The white door of a benchtop autoclave needs a badge in its lower left corner, centred 55 mm from the door's left edge and 24 mm above its lower edge, with a raised band starting about 80 mm above that centre. The door's face is smooth plastic without holes, straight from side to side but bowed outwards from top to bottom to a radius of 2,239 mm, and it is wiped with detergent or ethanol; 600 badges are needed a year.

The door offers a smooth face and no holes, so the badge is a flat plate that is bonded on. It measures 75 x 16 mm. That leaves 17.5 mm to the door's left edge and 16 mm to its lower edge, so the two margins look alike.

The long side runs across the door, where the face is straight. Over the 16 mm height the bow falls away by only 8² / (2 x 2,239) = 0.014 mm, which the adhesive fills, so the plate needs no forming. Set upright, its ends would stand off by 37.5² / (2 x 2,239) = 0.3 mm.

It is laser-cut from 1 mm aluminium 5052, which needs no tool at 600 a year, and then tumbled and painted. Tumbling takes off the sharp edges, and the corners have a 3 mm radius, so a wiping cloth doesn't catch.

The model, in build123d:

```python
"""Badge."""

from build123d import *

BADGE = (75, 16, 1)
X, Y, Z = Vector(1, 0, 0), Vector(0, 1, 0), Vector(0, 0, 1)


def across(axis, at):
    return Plane.YZ.offset(at) if axis == X else Plane.XZ.offset(-at) if axis == Y else Plane.XY.offset(at)


def outline(points, plane=Plane.XY):
    """A polygon; a third number rounds that corner."""
    with BuildSketch(plane) as s:
        Polygon(*[p[:2] for p in points], align=None)
        for u, v, r in (p for p in points if len(p) > 2 and p[2]):
            fillet(s.vertices().sort_by_distance((u, v, 0))[0], r)
    return s.sketch


def plate(axis, points, span, mode=Mode.ADD):
    extrude(outline(points, across(axis, span[0])), span[1] - span[0], dir=axis, mode=mode)


def oblong(u, v, w, h, r=0):
    return [(u + a * w / 2, v + b * h / 2, r) for a, b in ((-1, -1), (1, -1), (1, 1), (-1, 1))]


with BuildPart() as p:
    plate(Z, oblong(0, 0, *BADGE[:2], 3), (0, BADGE[2]))

result = p.part
```
